Foam sheets 20 mm thick and up to 200 mm wide stand on edge on this part of a small foam cutter, spiked on three 2 mm steel pins 50 mm apart, while it travels sideways over a base board. It rests on a steel foot, 40 mm wide and 1.5 mm thick with its top 11 mm above the board, that comes in from the rear, and two M3 screws, 28 mm apart and 7 mm from the foot's front edge, go down through both into skids. A hand presses new sheets on with 12 N, and the hot wire comes down to 18 mm above the foot. Ten a year.

The sheet needs a flat, narrow ledge that doesn't droop at its ends. PVC channel, 24 x 8 mm with 3 mm walls and laid open side down, is sawn to 130 mm. Its flanges make it about eight times as stiff as a flat 3 mm strip, and they still clear the board by 6 mm.

The 24 mm width carries a 20 mm sheet with 2 mm to spare on each side. The top is 3 mm above the foot, so the wire stays 15 mm away from the PVC.

A notch 41 mm wide is milled in the rear flange to let the foot in. The two M3 holes are countersunk, so the foam stands flat over the screws.

Three 2.1 mm holes, at the middle and 50 mm to each side, take the pins with a little room for cement. All holes are drilled in a jig.

The model, in build123d:

```python
"""Holder. A channel, open downward; z = 0 is the face on which the foam stands."""

from build123d import *

SUNK_HEAD = {2: 4.48, 3: 6.72}  # ISO 10642
CLEAR = {2: 2.2, 2.5: 2.7, 3: 3.4}
HANGER_PITCH = 28
HANGER_W = 40
HOLDER_L, HOLDER_H = 130, 8
HOLDER_W, HOLDER_WALL = 24, 3
HOLDER_SCREW_X = HANGER_PITCH / 2
NOTCH_W = HANGER_W + 1
PIN_HOLE = 2.1
PINS = [(-50, 0), (0, 0), (50, 0)]
DOWN = (Align.CENTER, Align.CENTER, Align.MAX)

with BuildPart() as holder:
    Box(HOLDER_L, HOLDER_W, HOLDER_H, align=DOWN)
    with Locations((0, 0, -HOLDER_WALL)):
        Box(HOLDER_L, HOLDER_W - 2 * HOLDER_WALL, HOLDER_H, align=DOWN, mode=Mode.SUBTRACT)
    with Locations((0, HOLDER_W / 2, -HOLDER_WALL)):
        Box(NOTCH_W, HOLDER_W, HOLDER_H, align=DOWN, mode=Mode.SUBTRACT)  # the bracket passes the rear flange
    with Locations((-HOLDER_SCREW_X, 0), (HOLDER_SCREW_X, 0)):
        CounterSinkHole(CLEAR[3] / 2, SUNK_HEAD[3] / 2, HOLDER_WALL, 90)
    with Locations(*PINS):
        Hole(PIN_HOLE / 2)

result = holder.part
```
